- Measures the torque between a robot joint's output hub and the next link, and is the only path between them.
- Heights count upward, to the link, from the face of a 59 mm plate that lies on the hub.
- Hub: pilot 20 mm across and 4 high; eight M4 threads on a 40 mm circle, at 22.5° and every 45°, starting 3.2 mm below the plate's face; four 4 mm pins on a 42 mm circle, at 45° and every 90°.
- A fixed plate, 67 to 96 mm across, reaches height 0.5 and must not be touched.
- Link: an 80 mm bore whose floor lies at height 12. Eight radial M4 screws and one 5 mm dowel enter at 6.75. Screws at 30° and every 60°, also at 104° and 224°; dowel at 316°.
- An amplifier board, 44 mm across, is held by two M2 screws 26 mm apart.
- Cables pass through the middle from a 12 mm tube.
- Torque: 87 N m rated, 228 N m when a clutch slips. Tilting moment about 80 N m.
- 6,000 a year.

The ring must strain enough to be read at 87 N m and survive 228. Tempered 42CrMo4 springs back cleanly and has strength to spare. The ring is turned, then six curved slots are milled through, leaving six spokes between hub and rim.

Each spoke narrows to about 3.4 mm and is 6 mm high, at a radius of 29 mm. At 228 N m it carries 228,000 / 29 / 6 = 1,310 N. That is 63 MPa of mean shear in the waist and about 120 MPa of bending beside it. Tilting adds up to 920 N along the axis.

The spokes' flat upper faces take shear gauges. On two opposite spokes torque adds up, while tilt largely cancels.

Only a 49 mm face touches the plate on the hub. Spokes and rim start 1.5 mm higher, so the rim passes the fixed plate with 1 mm to spare. The rim is 10.5 mm high and takes the radial threads and the dowel. A 13 mm eye leaves room for a cable grommet.

CAD program (build123d, mm):

```python
"""Large torque ring. Z points to the link, and the face of the plate on the hub lies at z = 50."""

from collections import namedtuple
from functools import cache
from math import cos, degrees, dist, radians, sin
from types import SimpleNamespace
from build123d import *

PITCH = {2: 0.4, 2.5: 0.45, 3: 0.5, 4: 0.7, 5: 0.8, 6: 1, 8: 1, 12: 1, 20: 1}  # from 8 up, fine threads
CLEARANCE = {2: 2.4, 2.5: 2.9, 3: 3.4, 4: 4.5, 6: 6.6, 8: 9}
SUNK_HEAD = {2: 4.48, 2.5: 5.6, 3: 6.72, 4: 8.96}
SUNK = 0.1  # a countersunk head under a flat face
SLIP = 0.02  # off the diameter of a spigot
EDGE = 0.4  # lead-in chamfers
GEAR_SEAT = -1
FRONT_BEARING_Z, BEARING_W = -13.5, 7
BEARING_LAND = 0.9
SHIM_T = 0.5
SHIM_W = 3.5
BARREL_WALL = 2.5
STANDOFF = 16
STAR_T = 2
STAR_TOOTH = 2
STAR_SPRING = 1.5
LINING_T = 0.5
CLUTCH_T = 0.8
PIN_AXIS = 5.5
AMPLIFIER_SCREWS = 13
LINK_SCREWS = (30, 90, 150, 210, 270, 330)
ODD_HOLES = (316, 104, 224)


def drive_sizes(**sizes):
    d = SimpleNamespace(**sizes)
    d.gear_top = GEAR_SEAT + d.gear_w
    d.cup_end = d.gear_top + d.cup_l
    d.cross_z = round(d.cup_end + 3)
    d.cross_top = d.cross_z + d.cross[2]
    d.ring_z = d.cross_top + d.clamp_t - 0.5
    d.rim_z = d.ring_z + 1.5
    d.ring_top = d.rim_z + d.rim_w
    d.ring_floor = d.ring_top - 4.5
    d.rim_screws = d.ring_top - d.rim_w / 2
    d.stack_top = FRONT_BEARING_Z - 1.5 - d.end_turns
    d.stack_z = d.stack_top - d.stack
    d.shield_z = d.stack_z - d.end_turns - 1
    d.shim_z = d.shield_z - BEARING_W - SHIM_T
    d.shim_bore = d.journal[1] - 2 * SHIM_W
    d.bearing_spring = (d.journal[1] - 7.6, d.journal[1] - 2 * BEARING_LAND - 0.4)  # bore and outside
    d.back = d.shield_z - 9.5
    d.board_z = d.back - STANDOFF
    d.barrel_r = d.motor_d / 2 + BARREL_WALL
    d.lock_r = d.star_r + 0.3
    d.lock_z = d.back - PIN_AXIS
    d.star_top = d.lock_z + STAR_T / 2
    d.clutch_top = d.star_top + LINING_T + 2 * CLUTCH_T + STAR_SPRING
    d.clutch_d = 2 * (d.star_r - STAR_TOOTH) - 0.2
    d.flat = d.clip[0] / 2 - 0.1
    d.clip_z = d.star_top - STAR_T - LINING_T - CLUTCH_T - d.clip[1]  # the groove's loaded flank
    d.clip_groove = (d.clip[0] / 2, d.clip_z + d.clip[1] + 0.1, d.clip_z)
    d.chambers = [(d.shaft_chamber / 2, d.stack_z + 3, d.stack_top + 0.5)] if d.shaft_chamber else []  # lightens the shaft under the rotor: radius and flanks
    d.dowel = d.screw + 1
    d.pin_depth = d.screw + 1.5
    return d


LARGE = drive_sizes(
    name="Large", ratio=120, torque=87, peak=108, speed=150, screw=4,
    gear_d=85, gear_w=10, gear_circle=74, gear_screws=8, gear_screw_l=35, pitch_d=63.5, cup_l=21.8, cup_boss=(20, 40, 5), cup_circle=30, cup_screw=6, cup_screw_l=14,
    cross=(50, 80, 13), housing_d=96, waist_d=82, flange_d=94, clamp_t=3.5, clamp_circle=87, clamp_screw=3,
    ring_d=80, rim_w=10.5, ring_circle=40, ring_screw_l=20, window=(25.5, 32.5), spoke=3.5,
    motor_d=70, stack=18, end_turns=5, air_gap_d=51, rotor_bore=40, journal=(30, 42), seal_track=29, seal_d=38, shaft_bore=(17, 22), cam_circle=23, cam_screw=3, cam_screw_l=12,
    pins=4, pin_l=(10, 16), pin_angles=(75, 45), pin_circle=42, star_force=120, preload=150, hub_shoulder=4.5, lock_angle=90, lock_plug=(26, 40), odd_holes=(64, 196, 316),
    tube=(12, 15), tube_bearing=(24, 5), star_bore=28, star_r=19.6, clip=(26.6, 1.5, 3.2, 4.7, 4.2), board_d=62, standoff_r=26.5, lead_r=27,
    cup_room=1.5, gear_screw_seat=(3.3, 5.9), shaft_chamber=31, web_channel=(28.5, 10))
SMALL = drive_sizes(
    name="Small", ratio=80, torque=12, peak=36, speed=301, screw=3,
    gear_d=60, gear_w=6.5, gear_circle=54, gear_screws=6, gear_screw_l=30, pitch_d=43.2, cup_l=21.5, cup_boss=(13, 27, 4), cup_circle=20, cup_screw=4, cup_screw_l=10,
    cross=(40, 65, 10), housing_d=78, waist_d=62, flange_d=66, clamp_t=3, clamp_circle=70.6, clamp_screw=2.5,
    ring_d=60, rim_w=9, ring_circle=30, ring_screw_l=16, window=(19.5, 24.5), spoke=2.5,
    motor_d=50, stack=8, end_turns=4, air_gap_d=35, rotor_bore=26, journal=(20, 32), seal_track=19, seal_d=27, shaft_bore=(11.2, 13), cam_circle=15.2, cam_screw=2, cam_screw_l=8,
    pins=2, pin_l=(8, 12), pin_angles=(15, 60), pin_circle=30, star_force=40, preload=100, hub_shoulder=2.8, lock_angle=0, lock_plug=(23.5, 330), odd_holes=ODD_HOLES,
    tube=(8, 10), tube_bearing=(15, 4), star_bore=18, star_r=14.1, clip=(17, 1.2, 2.4, 3.9, 3.6), board_d=56, standoff_r=22.3, lead_r=22,
    cup_room=1.4, gear_screw_seat=(3.4, 6.4), shaft_chamber=None, web_channel=None)
SIZES = {"Large": LARGE, "Small": SMALL}


def polar(r, angle, z=0):
    return (r * cos(radians(angle)), r * sin(radians(angle)), z)


def spread(count, first=0):
    return [first + 360 * k / count for k in range(count)]


def broken(corners):
    """The corners of an outline; a third number is the chamfer at that corner."""
    points = []
    for k, (x, y, *size) in enumerate(corners):
        ends = (corners[k - 1][:2], corners[(k + 1) % len(corners)][:2])
        points += [(x + (u - x) * size[0] / dist((x, y), (u, v)), y + (v - y) * size[0] / dist((x, y), (u, v))) for u, v in ends] if size else [(x, y)]
    return points


def outline(corners, plane=Plane.XY):
    return plane * Face(Wire.make_polygon(broken(corners)))


def half_section(corners):
    """The half section (radius, height) of a round piece."""
    return outline(corners, Plane.XZ)


def round_body(corners):
    return Solid.revolve(half_section(corners), 360, Axis.Z)


Holes = namedtuple("Holes", "places d depth tap thread sink recess ream", defaults=(0, 0, 0, None, False))


def tapped(places, m, thread, through=False):
    return Holes(places, round(m - PITCH[m], 2), thread + (2.5 if through else 2) * PITCH[m], m, thread + through * 2.1 * PITCH[m])


def cleared(places, m, depth, sunk=0, recess=None):
    """Clearance holes; sunk: a countersunk head lies this far down; recess: a counterbore's diameter and depth."""
    return Holes(places, CLEARANCE[m], depth + 0.5, sink=sunk and SUNK_HEAD[m] + 2 * sunk, recess=recess)


def reamed(places, d, depth):
    return Holes(places, d, depth, ream=True)


def circle_of(r, angles, z, up=1):
    return [Pos(polar(r, a, z)) * Rot(X=90 - 90 * up) for a in angles]


def radial(r, angles, z):
    return [Rot(Z=a) * Pos(r, 0, z) * Rot(Y=90) for a in angles]


def drilled(*groups):
    """What the drills, taps and countersinks take out."""
    solids = []
    for h in groups:
        r = (h.tap or h.d) / 2
        corners = [(0, -h.depth - 0.3 * h.d), (h.d / 2, -h.depth), *([(h.d / 2, -h.thread), (r, -h.thread)] if h.tap else [])]
        if h.sink and h.recess:
            corners += [(r, r - h.sink / 2), (h.recess[0] / 2, (h.recess[0] - h.sink) / 2), (h.recess[0] / 2, 6)]
        elif h.sink:
            corners += [(r, r - h.sink / 2), (h.sink / 2, 0), (h.sink / 2, 0.3)]
        elif h.recess:
            corners += [(r, -h.recess[1]), (h.recess[0] / 2, -h.recess[1]), (h.recess[0] / 2, 0.3)]
        else:
            corners += [(r, 0.3)]
        solids += [place * Rot(Z=115 if h.sink and h.recess else 25) * round_body([*corners, (0, corners[-1][1])]) for place in h.places]
    return solids


def pins(d, which, z):
    """The spring pins that carry the torque: 0 in the circular spline, 1 in the torque ring."""
    return circle_of((d.gear_circle, d.pin_circle)[which] / 2, spread(d.pins, d.pin_angles[which]), z)


def pin_holes(d, which, z, depth=None):
    return Holes(pins(d, which, z), d.screw, (depth or d.pin_depth) + 0.5)


def ring_screws(d, z):
    return circle_of(d.ring_circle / 2, spread(d.gear_screws, 180 / d.gear_screws), z)


def torque_ring_section(d):
    bore, rim, (hub, recess) = d.cup_boss[0] / 2, (d.ring_d - SLIP) / 2, d.window
    return [(bore, d.ring_z, EDGE), (hub - 1, d.ring_z), (hub - 1, d.rim_z), (rim, d.rim_z, EDGE), (rim, d.ring_top, 0.6), (recess + 0.5, d.ring_top), (recess + 0.5, d.ring_floor),
            (d.tube[0] / 2 + 0.5, d.ring_floor, EDGE), (d.tube[0] / 2 + 0.5, d.ring_z + 4.5), (bore, d.ring_z + 4.5)]


def amplifier_screws(z):
    return circle_of(AMPLIFIER_SCREWS, (0, 180), z)


def torque_ring_holes(d):
    depth, rim = d.ring_floor - d.ring_z, d.ring_d / 2 - d.window[1]
    return [cleared(ring_screws(d, d.ring_floor), d.screw, depth, SUNK), pin_holes(d, 1, d.ring_floor, depth=depth), tapped(amplifier_screws(d.ring_floor), 2, depth, True),
            tapped(radial(d.ring_d / 2, LINK_SCREWS + ODD_HOLES[1:], d.rim_screws), d.screw, rim, True), reamed(radial(d.ring_d / 2, ODD_HOLES[:1], d.rim_screws), d.dowel, rim + 1)]


def ring_window(d):
    """Radius, width and half angle of the slots between the spokes."""
    r, width = sum(d.window) / 2, d.window[1] - d.window[0]
    return r, width, 180 / len(LINK_SCREWS) - degrees((width + d.spoke) / 2 / r)


@cache
def make_torque_ring(size):
    d = SIZES[size]
    r, width, half = ring_window(d)
    with BuildPart() as ring:
        revolve(half_section(torque_ring_section(d)))
        with BuildSketch(Plane.XY.offset(d.ring_z)):
            for angle in LINK_SCREWS:
                SlotArc(Edge.make_three_point_arc(*(polar(r, angle + turn) for turn in (-half, 0, half))), width)
        extrude(amount=d.ring_top - d.ring_z, mode=Mode.SUBTRACT)
        add(drilled(*torque_ring_holes(d)), mode=Mode.SUBTRACT)
    return ring.part


result = make_torque_ring('Large')
```
